This part carries the push of a lift cylinder to the saddle of a coil car, 123 kN at most, and pulls the saddle down with up to 79 kN. Its datum is the flat face of a spherical washer, 37 mm bore and 68 outside, on which it pushes: 43 beyond that face lies the seat for the washer of an M24 screw, which must hold the saddle yet leave it 0.7 of play, and 515 the other way begins a piston 60 long with a bore of 40, held by an M36 × 2 nut in a chamber 48 deep. Between them it slides through seals and guides for 75, whose wiper comes within 37 of the datum; the screw is tightened to 400 N m and the nut to 800, scale dust lies about, and 12 a year are built.

The rod is turned from C45, ground, and hard-chromed 20 µm thick where the seals run, because scale dust would score bare steel.

- **Saddle end:** a spigot 36 in diameter passes the washer. It is 43.7 long, so the screw tightens on the spigot and leaves the 0.7 of play. Round the M24 thread the pull gives 78,500/565 = 139 MPa.
- **Flats:** two flats, 54.8 across, let a spanner of 55 hold the rod against both torques. They run from 9 to 35, so they stop 2 short of the wiper and never cut it. With the tapped hole's end inside, 3,356 mm² remain there: 123,000/3,356 = 37 MPa.
- **Piston end:** a pin of 40 with an O-ring groove centres and seals the piston. The thread ends 46 beyond it, 2 short of the chamber's floor.

A cone 6 long before the pin leads the gland's seals onto the rod.

The model, in build123d:

```python
"""Piston rod, drawn upside down: its saddle end points to -z, and z = 0 is the face that bears on the spherical washer.
A spanner reaches its two flats over the saddle's rim, which lies at z = 20."""

from math import radians, tan
from build123d import *

G38_D = 16.66
G38_PITCH = 1.337
PITCH = {4: 0.7, 6: 1, 8: 1.25, 10: 1.5, 12: 1.75, 16: 2, 24: 3, G38_D: G38_PITCH}
CORE = {4: 3.3, 6: 5, 8: 6.8, 10: 8.5, 12: 10.2, 16: 14, 24: 21, G38_D: 15.25}  # core holes
ROD_SEAT_TOP = 170
ROD_SEAT_T = 50  # thickness of the saddle's plate that takes the rod's push
ROD_SEAT_Z = ROD_SEAT_TOP - ROD_SEAT_T
ROD_Z = 165
ROD_SPIGOT_D, ROD_END_PLAY = 36, 0.7  # the rod's screw is tightened on the spigot, and leaves the saddle free
ROD_BACK_DEPTH = 2
ROD_SPIGOT_H = ROD_Z - ROD_SEAT_Z - ROD_BACK_DEPTH + ROD_END_PLAY
ROD_SCREW = 24
ROD_TAP_DEPTH = 48
DECK_T = 25
DECK_TOP = 620
DECK_Z = DECK_TOP - DECK_T
SEAT_T = 25
SEAT_Z = DECK_Z - SEAT_T
CENTRE_D = 8
CENTRE_DEPTH = CENTRE_D / 2 / tan(radians(30))
ROD_D = 75
STROKE = 400
STROKE_OUT = 330
ROD_GROUND_D = ROD_D - 0.08  # f7 over the chrome
ROD_FLATS, ROD_FLATS_Z, ROD_FLATS_L = 54.8, 9, 26  # a spanner of 55 holds the rod against its screw and its nut
FLANGE_T = 25
BARREL_Z = SEAT_Z - FLANGE_T
GLAND_L = 65
PISTON_H = 60
PISTON_PIN_D = 40
ROD_THREAD = 36
ROD_THREAD_L = 46
ROD_RELIEF = (33, 5)
PIN_RING_Z = 20
PIN_RING_GROOVE = (36, 3.4)
PISTON_Z = BARREL_Z + GLAND_L + STROKE - STROKE_OUT
ROD_L = PISTON_Z - ROD_Z
DOWN = (Align.CENTER, Align.CENTER, Align.MAX)


def section(*corners):
    """Half section of a turned piece, from corners (diameter, z) or (diameter, z, radius)."""
    with BuildSketch(Plane.XZ) as half:
        Polygon(*[(d / 2, z) for d, z, *_ in corners], align=None)
        for d, z, radius in [corner for corner in corners if len(corner) == 3]:
            fillet(half.vertices().sort_by_distance((d / 2, z, 0))[0], radius)
    return half.sketch


def band(bore, outside, z, width):
    """Half section of a plain ring or groove."""
    return section((bore, z), (outside, z), (outside, z + width), (bore, z + width))


def drilled(d, depth):
    """A blind hole, from z = 0 down, with the drill's point."""
    with BuildPart() as hole:
        revolve(section((0, 0), (0, -depth - 0.3 * d), (d, -depth), (d, 0)), Axis.Z)
    return hole.part


def core_depth(d, depth):
    return depth + 3 * PITCH[d]


def blind_tap(d, depth):
    """A blind tapped hole, from z = 0 down, with the core drill's run-out and point."""
    core = drilled(CORE[d], core_depth(d, depth))
    with BuildPart() as hole:
        add(core)
        Cylinder(d / 2, depth, align=DOWN)
    return hole.part


ROD_GROOVES = [(*PIN_RING_GROOVE, ROD_L + PIN_RING_Z - PIN_RING_GROOVE[1] / 2), (*ROD_RELIEF, ROD_L + PISTON_H - ROD_RELIEF[1])]


def rod_blank():
    d, spigot, pin = ROD_GROUND_D, ROD_SPIGOT_D, PISTON_PIN_D - 0.04
    pin_end, tip = ROD_L + PISTON_H - ROD_RELIEF[1], ROD_L + PISTON_H + ROD_THREAD_L
    tap = blind_tap(ROD_SCREW, ROD_TAP_DEPTH)
    with BuildPart() as rod:
        revolve(section((0, -ROD_SPIGOT_H), (spigot - 1, -ROD_SPIGOT_H), (spigot, 0.5 - ROD_SPIGOT_H), (spigot, 0), (d - 1, 0), (d, 0.5),
                        (d, ROD_L - 6), (d - 4, ROD_L), (pin, ROD_L), (pin, pin_end - 2), (pin - 1.5, pin_end), (ROD_THREAD, pin_end),
                        (ROD_THREAD, tip - 1.5), (ROD_THREAD - 3, tip), (CENTRE_D, tip), (0, tip - CENTRE_DEPTH)), Axis.Z)
        for floor, width, z in ROD_GROOVES:
            revolve(band(floor, ROD_D, z, width), Axis.Z, mode=Mode.SUBTRACT)
        with Locations(Location((0, 0, -ROD_SPIGOT_H), (180, 0, 0))):
            add(tap, mode=Mode.SUBTRACT)
    return rod.part


blank = rod_blank()
with BuildPart() as rod:
    add(blank)
    with Locations((0, 0, ROD_FLATS_Z)):
        with PolarLocations(ROD_FLATS / 2, 2):
            Box(ROD_D, ROD_D, ROD_FLATS_L, align=(Align.MIN, Align.CENTER, Align.MIN), mode=Mode.SUBTRACT)

result = rod.part
```
